The battery hatch of a drone is held down near its left rear corner by a wing screw, M3 x 20. This part, fixed under the hatch's skin, carries the hatch on a catch in the fuselage and gives the screw a level seat. Datum: the screw's axis, at the catch's flat top.

- The catch is 14 mm wide and has an M3 thread on the axis.
- The hatch's skin is 1.2 mm thick. Its outside lies about 12 mm above the datum and slopes down outboard by 0.6 mm per mm.
- The skin has a 9.2 mm hole on the axis, and three 2.4 mm holes for 2.2 x 6.5 tapping screws: 8 mm behind it, and 6 ahead with 7 to each side.
- The screw's head is 6.5 mm across. Its wings are 13 mm across and start 2.5 mm above the seat.
- Hand tightening gives up to about 500 N.
- Opened at every battery change, in rain and dust. 150 a year.

The difficulty is a level seat on a skin that slopes by 31°. The boss is a 25 mm disc whose top follows the skin's inner face with 0.17 mm for adhesive, so it is a wedge with a double curve. Resin printing gives that fit without a tool, which suits 150 a year.

A 9 mm neck rises through the skin to a flat seat 14 mm above the catch. At that height the screw's wings still turn clear of the skin, which climbs on the inboard side. A 3.4 mm bore passes the screw.

The screw's 500 N runs straight down the neck to the catch, at 9 MPa, and doesn't bend the thin skin. The highest stress is on the seat: the head bears on 24 mm² round the bore, at 21 MPa, which is under half of the 50 MPa or so that a rigid printing resin bears. Three 1.8 mm pilot holes, square to the skin, take the tapping screws. They hold the boss while the adhesive cures and back it up later. The inboard front hole leans toward the disc's edge. At 7 mm inboard of the axis, where the skin has its hole, it would leave only about 0.3 mm of wall at the screw's tip and break out of the side below it, so the screw could split the resin there. It therefore sits 5 mm inboard, which leaves about 1.8 mm at the tip and 1 mm at the hole's end. The tapping screw's head still lies below the wings there. The hatch's designer is asked to move the skin's hole to match, from 7 to 5 mm inboard.

The model, in CadQuery:

```python
"""Left nose boss, drawn in place on the aircraft: x forward, y to the left, z up. The brief's datum lies at (30, 60, 19)."""

import math
import cadquery as cq

SNUG = 0.17
HULL_WALL = 1.2
HEAVY_PLY = 4
TAIL_JOINT, NOSE, NOSE_Z = -735, 377, -76
POD = (
    (TAIL_JOINT, 30, -63, -30, 3, 2.4, 2.4), (-660, 29, -65, -33, -3, 2.3, 2.3), (-600, 31, -69, -35, -4, 2.3, 2.3), (-540, 37, -80, -38, -3, 2.3, 2.3),
    (-480, 49, -102, -41, 9, 2.4, 2.3), (-400, 68, -130, -45, 20, 2.6, 2.5), (-300, 87, -140, -48, 33, 2.9, 3.0), (-200, 93, -141, -50, 41, 3.0, 3.1),
    (-90, 93, -141, -52, 46, 3.0, 3.1), (20, 93, -141, -54, 44, 2.8, 3.1), (120, 93, -143, -57, 37, 2.7, 3.2), (200, 91, -144, -62, 25, 2.6, 3.2),
    (280, 80, -138, -69, 2, 2.4, 2.6), (330, 61, -124, -73, -20, 2.2, 2.2), (364, 35, -104, -75, -46, 2.0, 2.0), (NOSE, 11, NOSE_Z - 11, NOSE_Z, NOSE_Z + 11, 2.0, 2.0))
HATCH_FRAME = 0
CATCH_REACH = 26
BOSS_D = 9
LATCH_Y = 60
NOSE_LATCH = (HATCH_FRAME + HEAVY_PLY + CATCH_REACH, LATCH_Y, 19, 33)
LATCH_RIVETS = ((-8, 0), (6, 7), (6, -5))  # the inboard front hole leans toward the disc's edge, so it sits closer in


def bisect(values, at):
    """How many of the rising values lie at or below that one."""
    return sum(v <= at for v in values)


def running(lengths):
    """The running total of the lengths, from 0."""
    run = [0]
    for length in lengths:
        run.append(run[-1] + length)
    return run


def between(rows, at):
    """The row at that station, on curves that pass through the given rows and never overshoot them."""
    steps = [b[0] - a[0] for a, b in zip(rows, rows[1:])]
    rates = [[(v - u) / h for u, v in zip(a, b)] for a, b, h in zip(rows, rows[1:], steps)]
    inner = ([3 * (g + h) * p * q / ((2 * h + g) * q + (h + 2 * g) * p) if p * q > 0 else 0 for p, q in zip(a, b)] for a, b, g, h in zip(rates, rates[1:], steps, steps[1:]))
    slopes = [rates[0], *inner, rates[-1]]
    k = min(max(bisect([r[0] for r in rows], at) - 1, 0), len(steps) - 1)
    t, h = (at - rows[k][0]) / steps[k], steps[k]
    return [(1 + 2 * t) * (1 - t) ** 2 * a + t * (1 - t) ** 2 * h * p + t * t * (3 - 2 * t) * b + t * t * (t - 1) * h * q for a, b, p, q in zip(rows[k], rows[k + 1], slopes[k], slopes[k + 1])]


def rate(rows, at):
    return [b - a for a, b in zip(between(rows, at - 0.5), between(rows, at + 0.5))]


def stations(rows, count, first, last, weight):
    """Stations for a loft, closer together where the outline changes fast."""
    fine = [first + (last - first) * k / 300 for k in range(301)]
    run = running((b - a) * math.hypot(1, weight * rate(rows, (a + b) / 2)[1]) for a, b in zip(fine, fine[1:]))
    spots = [(min(bisect(run, s := run[-1] * k / (count - 1)), 300), s) for k in range(count)]
    return [fine[i - 1] + (fine[i] - fine[i - 1]) * (s - run[i - 1]) / (run[i] - run[i - 1]) for i, s in spots]


def hull_curve(rows, x, wall):
    """The left half of the hull's section at x, from keel to spine; it leans off the seam by the mould's draft."""
    _, half, low, mid, high, above, below = between(rows, x)
    inset = [wall * math.hypot(1, s) for s in rate(rows, x)]
    half, low, high, fine = half - inset[1], low + inset[2], high - inset[4], []
    for k in range(201):
        turn = math.pi * (k / 200 - 0.5)
        reach, power = (high - mid, above) if k > 100 else (low - mid, below)
        out = abs(math.cos(turn)) ** (2 / power) if 0 < k < 200 else 0
        fine.append(cq.Vector(x, half * out, mid + reach * abs(math.sin(turn)) ** (2 / power) * (1 - 0.02 * half * out / abs(reach))))
    run = running((b - a).Length for a, b in zip(fine, fine[1:]))
    spots = [(bisect(run, s := run[-1] * k / 12) - 1, s) for k in range(1, 12)]
    points = [fine[0], *(fine[i] + (fine[i + 1] - fine[i]) * ((s - run[i]) / (run[i + 1] - run[i])) for i, s in spots), fine[-1]]
    tangents = [cq.Vector(0, way, 0.02) * (run[-1] / 12) for way in (1, -1)]
    return cq.Edge.makeSpline(points, tangents=tangents, parameters=list(range(13)), scale=False)


def hull_ring(rows, x, wall):
    left = hull_curve(rows, x, wall)
    return cq.Wire.assembleEdges([left, left.mirror("XZ")])


def whole(rows, wall=0.0):
    """Both halves of the pod as one body."""
    past = 4 if wall else 0
    spots = stations(rows, 36, rows[0][0] - past, rows[-1][0] - wall, 3)
    return cq.Solid.makeLoft([hull_ring(rows, x, wall) for x in spots])


def crown(pod, x, y):
    """The point on the pod's upper skin there, and the skin's upward normal."""
    inside = cq.Edge.makeLine(cq.Vector(x, y, 0), cq.Vector(x, y, 100)).intersect(pod)
    point = cq.Workplane(obj=inside).vertices(">Z").val().Center()
    normal = cq.Workplane(obj=pod).faces(">Y").val().normalAt(point)
    return point, normal if normal.z > 0 else normal * -1


def make_latch_boss(latch, rivets):
    """Carries a hatch on its catch, and gives the wing screw a flat seat."""
    x, y, low, high = latch
    base = cq.Workplane("XY", origin=(x, y, low))
    boss = (
        base.circle(12.5).extrude(high - low + 6)
        .intersect(cq.Workplane(obj=whole(POD, HULL_WALL + SNUG)))
        .union(base.circle(BOSS_D / 2).extrude(high - low))
        .cut(base.circle(1.7).extrude(high - low))
    )
    pod = whole(POD)
    for dx, dy in rivets:
        point, normal = crown(pod, x + dx, y + dy)
        boss = boss.cut(cq.Workplane(obj=cq.Solid.makeCylinder(1.8 / 2, 9, point, normal * -1)))
    return boss


result = make_latch_boss(NOSE_LATCH, LATCH_RIVETS)
```
